Two rails guide a plug-in switch unit onto an overhead busway duct, one above the duct and one below it. That makes 4,000 a year, used indoors.

The unit's flat rear face is the datum for depth. The duct is 146 high, and each rail's duct-side face lies 73.5 from its middle line. Live contacts reach 33 behind the rear face, and the bars they grip lie 16 behind the duct's face. The rails must have found the duct well before these touch, though the fitter works overhead and cannot aim closely. The duct's lips are 24 deep.

Until the clamps are tight, the upper rail may carry the whole unit: 12 kg, or 118 N, in the worst case on its outer end. Between other fittings there is 260 mm along the duct. On the rear face, 22 mm is free beyond each rail's duct-side face.

Rails 147 apart leave the 146 mm duct 1 mm of play. The same part serves above and below, turned over.

Each is 1.5 mm DC01, laser cut, with a foot and a lead-in bent on the brake, and is coated together with the box. The foot is 19 high, within the 22 available.

The rail reaches almost 48 mm behind the rear face. The contacts meet the bars at most 17 mm before the unit is home, so the duct is guided 31 mm earlier. The straight part is longer than the 24 mm lip. The last 12 mm slope outward at 30 degrees, which widens the mouth by 6 mm on each side for a fitter who cannot aim closely.

A length of 220 spreads the load. With 118 N on the outer end, the root bears 118 x 48 / (220 x 1.5² / 6) = 69 MPa, about half of the 140 at which the softest DC01 yields.

The model, in CadQuery:

```python
"""Guide rail."""

from math import cos, radians, sin, tan
import cadquery as cq

SHEET = 1.5
LIP = 24
RAIL_L = 220


def polar(r, angle, about=(0, 0)):
    return about[0] + r * cos(radians(angle)), about[1] + r * sin(radians(angle))


tip = polar(12, 30, (LIP + 13, SHEET / 2))
miter = SHEET / 2 * tan(radians(15))

rail = (
    cq.Workplane("YZ")
    .polyline([
        (0, 19),
        (0, 0),
        (LIP + 13 + miter, 0),
        polar(SHEET / 2, -60, tip),
        polar(SHEET / 2, 120, tip),
        (LIP + 13 - miter, SHEET),
        (SHEET, SHEET),
        (SHEET, 19),
    ])
    .close()
    .extrude(RAIL_L / 2, both=True)
)

# inside of the bends, then outside
rail = rail.faces("+Z").faces("<Z").edges("|X").fillet(SHEET)
rail = rail.faces("<Z").edges("|X").fillet(2 * SHEET)

result = rail
```
